A delivery robot's curved door sinks 250 mm to open. Behind it a flat inner wall must keep goods off the door's drive and let the compartment's lamp shine through. Heights are above the floor, door shut; x is from the centre.

- The compartment's doorway is 234 mm wide, from 637 mm up to 885.
- Upright grooves guide the wall at both sides: 5 mm wide, floors 262 mm apart, mouths 248 mm apart.
- The door has three tenons at x −70, 0 and 70, height 885, each 1.4 mm wide, 6 high and 3 long.
- Four spacers on the door end in M3 threads at x ±100, heights 820 and 872.
- The wall may reach up to 894.1 mm, under the door's top, and down to 618, where it would meet a gutter when open.
- Goods of 10 kg lean on it with 15 N on ramps. Heads and edges must not catch them.
- 1,000 a year.

Light has to pass and the shape is flat, so this is laser-cut clear PET, 3 mm thick. No mould is needed.

At 260 mm wide it has 1 mm of play to each groove's floor and to each face, and overlaps the mouths by 6 mm a side. The grooves bear it when goods lean on it. Spread over the sheet, 15 N across 248 mm bends it by about 2 mm.

It runs from 622 to 894 mm, so it covers the doorway's sill by 15 mm and stays 4 mm above the gutter when open.

Three slots, 3 mm wide and 6.2 high, fit the tenons closely in height and loosely in width. The tenons therefore lift and lower the sheet, while the two plastics can still expand differently. Four countersunk M3 holes hold it to the spacers, with no heads standing out. Corners have a radius of 4 mm.

CAD program (FreeCAD, mm):

```python
"""Door skin. It shuts the compartment's doorway, so that goods can get neither under the door's top nor at its drive. It runs clear in the upright grooves, which bear it when goods lean on it.
It is drawn lying flat: y is the height above the floor, and z = 0 is the face toward the goods."""

import FreeCAD as App
import Part
from FreeCAD import Vector

BOTH = (-1, 1)
CLEAR, SINK_M3 = {3: 3.4, 4: 4.5, 5: 5.5, 6: 6.6}, 6.8
WALL = 3
SKIN_W = 260
SKIN_FOOT = 622
SKIN_TOP = 894
DOOR_RIBS, TENON_Z, TENON_H = (-70, 0, 70), 885, 6  # these tenons raise and lower the skin
SKIN_SCREWS = [(sx * 100, z) for sx in BOTH for z in (820, 872)]


def skin_blank():
    blank = Part.makeBox(SKIN_W, SKIN_TOP - SKIN_FOOT, WALL, Vector(-SKIN_W / 2, SKIN_FOOT, 0))
    corners = [e for e in blank.Edges if abs(e.Length - WALL) < 1e-6]
    blank = blank.makeFillet(4, corners)
    slot_h = TENON_H + 0.2
    slots = [Part.makeBox(3, slot_h, WALL + 2, Vector(x - 1.5, TENON_Z - slot_h / 2, -1)) for x in DOOR_RIBS]
    return blank.cut(slots)


def countersunk_hole(x, y):
    hole = Part.makeCylinder(CLEAR[3] / 2, WALL + 2, Vector(x, y, -1))
    sink = Part.makeCone(SINK_M3 / 2, 0, SINK_M3 / 2, Vector(x, y, 0))  # 90 degrees
    return hole.fuse(sink)


result = skin_blank().cut([countersunk_hole(x, y) for x, y in SKIN_SCREWS]).removeSplitter()
Part.show(result)
```
